- Gives a drone's spray tank a threaded mouth for filling from a can; 300 a year.
- Datum: the flat on the tank round the opening, and the opening's axis.
- Tank: HDPE, rotationally moulded, 3 mm wall. The hole is 80 mm, and the flat round it is about 94 mm across.
- Cap: female thread M100 x 3, from 1.1 to 17.6 mm above the flat.
- Seal: a soft sponge ring in the cap, 86 to 100 mm across. Closed, it is squeezed to 2.1 mm under a lid face 22.1 mm above the flat.
- The clear opening must be at least 65 mm.
- The joint to the tank must hold spray chemicals for the machine's life.
- Handled with wet gloves at every flight.

A rotating mould can't release this thread from the tank, so the neck is a separate piece, spin-welded on. That fixes the material: HDPE welds to HDPE. At 300 a year it is turned from thick pipe, with no mould to pay for.

The neck stands 20 mm high, which squeezes the 3 mm sponge to 2.1 mm. A 79.8 mm pilot enters the wall by 3 mm and centres it for welding.

Weld and seal want opposite shapes. The foot is 4 mm thick and reaches in to a 74 mm bore, which gives the weld stiff material behind it. Above the foot the bore opens to 90 mm, leaving a lip with a flat 3.5 mm wide. So narrow a lip sinks into the sponge with little force on the cap.

The part in FreeCAD (millimetres):

```python
"""Filler neck."""

import FreeCAD as App
import Part
from FreeCAD import Vector

TANK_WALL = 3
FILLER_THREAD = 100
FILLER_BORE = 74
FILLER_HOLE = 80
FILLER_H = 20
FILLER_MOUTH_D, FILLER_FOOT_T = 90, 4  # a narrow lip for the gasket over a wide foot for the weld


def about_z(profile):
    """The half section (radius, z) of a round piece."""
    points = [Vector(r, 0, z) for r, z in profile]
    return Part.Face(Part.makePolygon(points + points[:1]))


def neck_profile(thread, bore, hole, height):
    """A spin-welded neck from its mouth: the chamfer, the thread, and the pilot that enters the tank's wall."""
    r, pilot = thread / 2, hole / 2 - 0.1
    return [(bore / 2, height), (r - 1.5, height), (r, height - 1.5), (r, 0), (pilot, 0), (pilot, -TANK_WALL), (bore / 2, -TANK_WALL)]


neck = about_z(neck_profile(FILLER_THREAD, FILLER_BORE, FILLER_HOLE, FILLER_H)).revolve(Vector(0, 0, 0), Vector(0, 0, 1), 360)
neck = neck.cut(Part.makeCylinder(FILLER_MOUTH_D / 2, FILLER_H - FILLER_FOOT_T, Vector(0, 0, FILLER_FOOT_T)))

result = neck.removeSplitter()
Part.show(result)
```
